- A drone's outer wing panel plugs in by a tubular aluminium spar, 25 mm across. This part guides the spar inside the inner panel and keeps poured foam out of its way.
- Distances run inboard from the joint, along the spar, which reaches 250 mm in.
- It is glued into a 4 mm plywood rib at about 240, another at about 86, a 12.7 mm aluminium rib at 35, and a 4 mm end rib at the joint. Their bores pass up to 27 mm, with glue.
- A disc closes the inner end before the foam is poured.
- An M4 screw enters from above at 35.8 to hold the spar.
- In a 3 g gust the spar presses with about 660 N at the innermost rib and 910 N at the aluminium one.
- The panel is fitted and removed by hand, often with dust about.
- 120 a year.

The ribs carry the spar; the sleeve only passes the pressure on and gives a smooth way in. On the innermost rib that is 660 N over 25 × 4 mm, or 6.6 MPa, and on the aluminium rib 2.9 MPa. PVC stands that, and an aluminium spar slides in it without galling.

Stock tube of 27 × 0.8 mm has a bore of 25.4 mm. The 0.4 mm of play lets the panel go on by hand and still guides the spar all the way.

I saw it to 250 mm, from 2 to 252 mm inboard. The outer end stays behind the joint's face, and the spar stops 2 mm short of the inner end, so it never pushes on the disc. One 6 mm hole in the upper wall clears the M4 screw.

CAD program (build123d, mm):

```python
"""Spar sleeve. z = 0 is its inner end, 252 mm inboard of the joint; z runs outboard along the spar, and x points up."""

import math
from build123d import *

JOINT_Y = 760
ANHEDRAL = 2
SPAR_SLEEVE = (27, 0.8)
SPAR_SLEEVE_Y = (-252, -2)
SPAR, SPAR_AT, SPAR_Y = (25, 1.5), (225, 9), (-250, 762)  # the outer panel's spar
BOOM_Y = 725
LOW = (Align.CENTER, Align.CENTER, Align.MIN)


def tan(degrees):
    return math.tan(math.radians(degrees))


SPAR_HOLE_Z = (BOOM_Y - JOINT_Y) / math.cos(math.radians(ANHEDRAL)) - (SPAR_AT[1] + SPAR[0] / 2) * tan(ANHEDRAL) - SPAR_Y[0]
SPAR_SLEEVE_HOLE = (SPAR_HOLE_Z + SPAR_Y[0] - SPAR_SLEEVE_Y[0], 6)
size = SPAR_SLEEVE
length = SPAR_SLEEVE_Y[1] - SPAR_SLEEVE_Y[0]
holes = [SPAR_SLEEVE_HOLE]
lead_in = 0

with BuildPart() as piece:
    Cylinder(size[0] / 2, length, align=LOW)
    if lead_in:
        chamfer(piece.edges().filter_by(GeomType.CIRCLE), lead_in)
    Hole(size[0] / 2 - size[1])
    for z, diameter in holes:
        with Locations(Plane.YZ * Pos(0, z)):
            Cylinder(diameter / 2, size[0], align=LOW, mode=Mode.SUBTRACT)

result = piece.part
```
